The shell is the outer wall of a tabletop phone turner's base. Heights are from the table, radii from the vertical pan axis, 0° to the right and 270° to the front.
- Below, it meets a cover 93 mm across at height 5.
- A chassis plate, 88.4 across and 1.8 thick, lies at 5 to 6.8. Four 2.2 mm thread-forming screws come up through it at radius 40.6 (54°, 126°, 246°, 294°) to height 13. A 1.6 wide notch at 0° sets its angle.
- On top, a deck sits at 66, with an oval edge 28.1 to the front, 26.75 to the sides and 26.25 to the rear. Its tongue, 15.7 wide, runs down the front to 38.
- A 22.2 boss on the axis and three 5 mm bosses at radius 15.2 (30°, 150°, 270°) pass down from the deck.
- A gear case is screwed to those bosses and presses up at 64.
- Indoor use; 200,000 a year.

Deck and gear case pull toward each other, so the shell needs no screws at the top. It offers them a 2 mm wall between heights 64 and 66, with clearance holes for the four bosses.

It is injection moulded in ABS, drawn along the pan axis, with walls of 1.9 mm. The inside follows the outside, and narrows upward so that the core can leave downward. A shallow scoop runs round the sides and rear. It is hollow across the draw, so two slides form it.

The slot for the tongue is 16 wide, which leaves 0.15 a side. A long tongue could be pushed in at its tip, so a 4.6 mm wide lug on the shell backs it there. The shell's edge round the tip is bevelled.

Four tapered posts take the chassis screws, each tied to the wall by a rib. A 1.3 mm key enters the plate's notch, so the chassis goes on only one way.

The two rear posts run up into the wall. The two front posts and their ribs end at height 22, and their holes at 20; the screws reach only to 13. The wall there is so steep that posts formed by the core alone would run on solid to about 42. At height 29 the plastic would be 5.4 mm thick, beside a wall of 1.9, and would leave sink marks on the visible front. So a lifter in the core forms the room above each front post. It moves 6 mm inward as the shell is ejected, to clear a post that is 5.3 across at its top.

The part in CadQuery (millimetres):

```python
"""Shell."""

import math
import cadquery as cq

DRAFT = 0.6  # degrees, on deep walls along a pull
PILOT_D = 1.8
BOSS_D = 5
BELL = [(5, 46.5, 46.5, 46.5, 0), (13, 46.1, 45.8, 45.8, 0), (21, 45.3, 43.9, 44, 0), (29, 43.9, 41, 41.6, 0), (37, 41.9, 37.8, 38.8, 0),
        (45, 39.3, 34.7, 35.7, 0), (53, 36, 31.9, 32.7, 0), (61, 32.1, 30.1, 30.3, 0), (69, 27.4, 28.8, 28.5, 0), (77, 22, 28.1, 27.1, 0)]
WAIST = [(13, 48.6, 48, 47.8, 1.9), (21, 46.4, 43, 43.1, 0.5), (29, 45, 39, 39.2, -0.8), (37, 44.1, 35.7, 35.8, -1.5),
         (45, 42.5, 33.2, 33.1, -1.8), (53, 40.9, 31.6, 31, -2), (61, 39.1, 30.9, 29.7, -1.8), (69, 37.4, 31, 29.2, -1.5)]
SCOOP = [(48, 65.8), (-14.4, 46.6), (-22.6, 40.6), (-26.2, 30.8), (-23.8, 23.2), (-15, 20.4), (48, 20.4)]  # its edge, seen from the side
SEAM_Z = BELL[0][0]
SHELL_WALL = 1.9
RIM_Z, RIM_SLOPE = 69, 4.5  # the shell's top edge falls toward the front
SEAT_Z, SEAT = 66, (28.25, 26.9, 26.4)  # floor and outline of the deck's seat
TOP_WALL_Z = SEAT_Z - 2
TONGUE_R, TONGUE_FOOT, TONGUE_FLARE, TONGUE_BACK = 8, 38, 5, 22.5
TONGUE_BEVEL = 0.8  # the shell's edge round the tongue's tip
TONGUE_LUG_Z = 39.1
GAP = 0.15  # between mouldings that lie side by side
POST_R, POST_ANGLES = 40.6, (54, 126, 246, 294)  # posts for the chassis
FRONT_POST_Z, FRONT_PILOT_Z = 22, 20  # tops of the front posts and of their holes; a lifter forms the room above each post
BUTTON_FACE = 37.7
BUTTON_LEAN = 22.5
BEARING_BOSS_D = 22.2
TURRET_R, TURRET_ANGLES = 15.2, (30, 150, 270)
PLATE_R, PLATE_Z = 44.2, SEAM_Z + 1.8


def polar(r, angle):
    return r * math.cos(math.radians(angle)), r * math.sin(math.radians(angle))


def slope(angle):
    return math.tan(math.radians(angle))


def peg(at, d, z0, z1, draft=DRAFT):
    """A round boss or hole, d across at z0, that narrows toward z1 by its draft."""
    h = z1 - z0
    return cq.Solid.makeCone(d / 2, d / 2 - h * slope(draft), h, cq.Vector(*at, z0))


def pad(xs, width, z0, z1, draft=DRAFT):
    """A rib along x that spans xs at z0 and narrows toward z1 by its draft."""
    length, less = xs[1] - xs[0], (z1 - z0) * slope(draft)
    return (
        cq.Workplane("XY", origin=(sum(xs) / 2, 0, z0))
        .rect(length, width)
        .workplane(offset=z1 - z0)
        .rect(length - 2 * less, width - 2 * less)
        .loft(ruled=True)
    )


def prism(points, x0, x1):
    """A polygon in (y, z), drawn out from x0 to x1."""
    return cq.Workplane("YZ", origin=(x0, 0, 0)).polyline(points).close().extrude(x1 - x0)


def pilot(at, z0, z1, d=PILOT_D, size=0.3):
    """A cored hole for a thread-forming screw or a pin, with a chamfer at its mouth."""
    hole = cq.Workplane(obj=peg(at, d, z0, z1))
    return hole.union(cq.Workplane(obj=peg(at, d + 2 * size, z0, z0 + size + 0.1, 45)))


def egg(z, front, side, rear, widest=0, less=0, seam=0):
    """A level section of the base: two half ellipses that meet where it is widest. seam: 0 starts it at the rear, 180 at the front."""
    points = []
    for step in range(24):
        x, y = polar(1, seam + 15 * step)
        reach = rear - widest if x > 0 else front + widest
        points.append(cq.Vector(-(side - less) * y, widest + (reach - less) * x, z))
    edge = cq.Edge.makeSpline(points, periodic=True, parameters=list(range(25)))
    return cq.Wire.assembleEdges([edge])


def body(rows, less=0, seam=0):
    """A smooth body through level sections."""
    return cq.Workplane(obj=cq.Solid.makeLoft([egg(*row, less=less, seam=seam) for row in rows]))


def bell(less):
    """A body that follows bell and waist, so much inside them."""
    scoop = (
        cq.Workplane("XY", origin=(0, 0, WAIST[0][0] + 1))
        .circle(60)
        .extrude(WAIST[-1][0] - WAIST[0][0] - 2)
        .cut(body(WAIST, less, 180))
    )
    return body(BELL, less).cut(scoop)


def tongue():
    """The outline of the deck's tongue, drawn out through the front of the base."""
    r, low, flare = TONGUE_R, TONGUE_FOOT + TONGUE_R, TONGUE_FLARE
    x, z = r + 0.3, SEAT_Z + 1.2 - TONGUE_FLARE  # top of the neck
    mid_x, mid_z = x + flare * (1 - math.sqrt(0.5)), z + flare * math.sqrt(0.5)
    return (
        cq.Workplane("XZ", origin=(0, -TONGUE_BACK, 0))
        .moveTo(-r, low)
        .threePointArc((0, low - r), (r, low))
        .lineTo(x, z)
        .threePointArc((mid_x, mid_z), (x + flare, z + flare))
        .lineTo(x + flare + 0.3, 80)
        .lineTo(-x - flare - 0.3, 80)
        .lineTo(-x - flare, z + flare)
        .threePointArc((-mid_x, mid_z), (-x, z))
        .close()
        .extrude(30)
    )


def tongue_bevel():
    """A cone that stands square on the leaning front, and breaks the shell's edge round the tongue's tip."""
    lean = cq.Plane(
        origin=(0, -BUTTON_FACE - 1, TONGUE_FOOT + TONGUE_R),
        xDir=(1, 0, 0),
        normal=(0, -1, slope(BUTTON_LEAN - 2)),
    )
    cone = cq.Solid.makeCone(TONGUE_R + TONGUE_BEVEL - 2, TONGUE_R + TONGUE_BEVEL + 3, 5, cq.Vector(0, 0, -2.6))
    return cq.Workplane(obj=cone.moved(cq.Location(lean)))


# The scoop's edge, drawn out along x
scoop = (
    cq.Workplane("YZ", origin=(-50, 0, 0))
    .moveTo(*SCOOP[-2])
    .lineTo(*SCOOP[-1])
    .lineTo(*SCOOP[0])
    .lineTo(*SCOOP[1])
    .spline(SCOOP[1:-1], tangents=[(SCOOP[1][0] - SCOOP[0][0], SCOOP[1][1] - SCOOP[0][1]), (1, 0)])
    .close()
    .extrude(100)
    .cut(body(WAIST, seam=180))
)

room = bell(SHELL_WALL).intersect(cq.Workplane("XY").box(120, 120, TOP_WALL_Z, centered=(True, True, False)))

fittings = pad((PLATE_R - 1.1, 50), 1.3, SEAM_Z + 0.3, 20, -DRAFT)  # key for the chassis
for angle in POST_ANGLES:
    top = FRONT_POST_Z if angle > 180 else 42  # the rear posts run up into the wall
    post = cq.Workplane(obj=peg((POST_R, 0), BOSS_D, PLATE_Z, top, -DRAFT))
    post = post.union(pad((POST_R + 1.5, 50), 1.6, PLATE_Z + 0.5, min(top, 24), -DRAFT))
    fittings = fittings.union(post.rotate((0, 0, 0), (0, 0, 1), angle))
fittings = fittings.intersect(bell(SHELL_WALL / 2))

above_rim = (
    cq.Workplane(cq.Plane(origin=(0, 0, RIM_Z), xDir=(1, 0, 0), normal=(0, -slope(RIM_SLOPE), 1)))
    .rect(120, 120)
    .extrude(20)
)
seat = cq.Workplane(obj=cq.Solid.makeLoft([egg(SEAT_Z, *SEAT), egg(SEAT_Z + 8, *SEAT, less=-0.15)]))

shell = body(BELL).cut(scoop).cut(above_rim).cut(room).cut(seat).union(fittings)
# A lug that backs the tip of the tongue
shell = shell.union(prism([(-41.6, 33.5), (-40.3, 39), (-37, 39), (-37.1, 37.2)], -2.5, 2.5))
shell = shell.cut(tongue()).cut(tongue_bevel())
shell = shell.union(prism([(-38.9, 37.7), (-38.4, TONGUE_LUG_Z), (-37.1, TONGUE_LUG_Z), (-37.15, 37.7)], -2.3, 2.3))

top_holes = (
    cq.Workplane("XY", origin=(0, 0, TOP_WALL_Z))
    .circle(BEARING_BOSS_D / 2 + GAP)
    .pushPoints([polar(TURRET_R, angle) for angle in TURRET_ANGLES])
    .circle(BOSS_D / 2 + GAP)
    .extrude(SEAT_Z - TOP_WALL_Z)
)
shell = shell.cut(top_holes)
for angle in POST_ANGLES:
    shell = shell.cut(pilot(polar(POST_R, angle), PLATE_Z, FRONT_PILOT_Z if angle > 180 else 22))

result = shell
```
